A coating robot's table runs on a saddle, and a fixed cover must keep drips and fingers off the belt and rails below while the saddle passes underneath. The origin is the middle of the travel; heights are from the bench.

Two end blocks, 130 mm wide, stand from y = 228 to 240 at each end. Their tops are at z = 166.5, with M3 threads at x = ±57, y = ±234. The saddle is 112 mm long and travels ±150 mm. It has two lengthwise grooves, 7 mm wide, centred at x = ±70.25, with floors at z = 150. The table's underside passes at z = 174, and the base's top lies at z = 134. Along each side of the opening in it stands a lip, from x = ±65 to ±66.5. It rises to z = 144, and beside the end blocks to z = 156, where its screws' heads reach x = ±68.2. A hand may press on the middle with 50 N. The yearly need is 200, and coating splashes must not attack the surface.

The cover can rest only on the end blocks, so it spans 456 mm. A flat 1.5 mm sheet would sag some 12 mm under the hand's 50 N. Folding a skirt down each side makes a channel with I of about 3,700 mm⁴, which sags 50 × 456³ / (48 × 205,000 × 3,700) = 0.13 mm.

The skirts also do the sealing. They hang into the saddle's grooves to z = 151, 1 mm above the floors and with 2.75 mm free on each side. Drips run down outside them, onto the base's top, where its lips hold them back. Between lip and skirt 7 mm stay open in height and 3 mm in width, so 7.6 mm across, which is too narrow for a finger to reach the belt and rails.

I laser-cut DC01, bend it, skirts first and ends after, and powder coat it against splashes. The end flaps close the channel down to z = 134.3, just above the base. They are narrower than the channel, and the skirts stop 2.5 mm short of them, which leaves the corners free to bend. Four M3 screws hold the strip, so it lifts off for service.

The model, in CadQuery:

```python
"""Cover strip."""

import cadquery as cq

CLEAR = {3: 3.4, 4: 4.5, 5: 5.5, 6: 6.6}
SHEET = 1.5
EDGE_BREAK = 0.3  # brushed on at the bench, where a piece is too large for the tumbler

TRAVEL = 300
CARRIAGE_HALF = 56
STOP_GAP = 22
END_AT, END_T = TRAVEL / 2 + CARRIAGE_HALF + STOP_GAP, 12
END_MID = END_AT + END_T / 2
BASE_TOP = 134
STRIP_HALF, STRIP_LONG, STRIP_TOP, STRIP_SKIRT, STRIP_SCREW = 71, 243, 168, 151, 57


def folded(plane, half, skirt, reach, t=SHEET):
    """A sheet t thick with both sides folded down to skirt, reaching equally far each way from the plane."""
    return (
        cq.Workplane(plane)
        .moveTo(-half, skirt)
        .lineTo(-half, STRIP_TOP - 2 * t)
        .tangentArcPoint((2 * t, 2 * t))
        .lineTo(half - 2 * t, STRIP_TOP)
        .tangentArcPoint((2 * t, -2 * t))
        .lineTo(half, skirt)
        .lineTo(half - t, skirt)
        .lineTo(half - t, STRIP_TOP - 2 * t)
        .tangentArcPoint((-t, t))
        .lineTo(-half + 2 * t, STRIP_TOP - t)
        .tangentArcPoint((-t, -t))
        .lineTo(-half + t, skirt)
        .close()
        .extrude(reach, both=True)
    )


def on_outline(edge):
    """True for the rims of the sheet, not for edges across its thickness or along its bends."""
    across_sheet = abs(edge.Length() - SHEET) < 0.01
    along_bend = edge.Length() > 100 and edge.Center().z > STRIP_SKIRT + 1
    return not across_sheet and not along_bend


strip = folded("XZ", STRIP_HALF, STRIP_SKIRT, STRIP_LONG - 4).union(
    folded("YZ", STRIP_LONG, BASE_TOP + 0.3, STRIP_HALF - 3.5)
)

# Break the outline on both faces of the sheet; round holes stay as cut.
strip = strip.edges().filter(on_outline).chamfer(EDGE_BREAK)

screw_holes = (
    cq.Workplane("XY", origin=(0, 0, STRIP_TOP))
    .rarray(2 * STRIP_SCREW, 2 * END_MID, 2, 2)
    .circle(CLEAR[3] / 2)
    .extrude(-SHEET)
)

result = strip.cut(screw_holes)
```
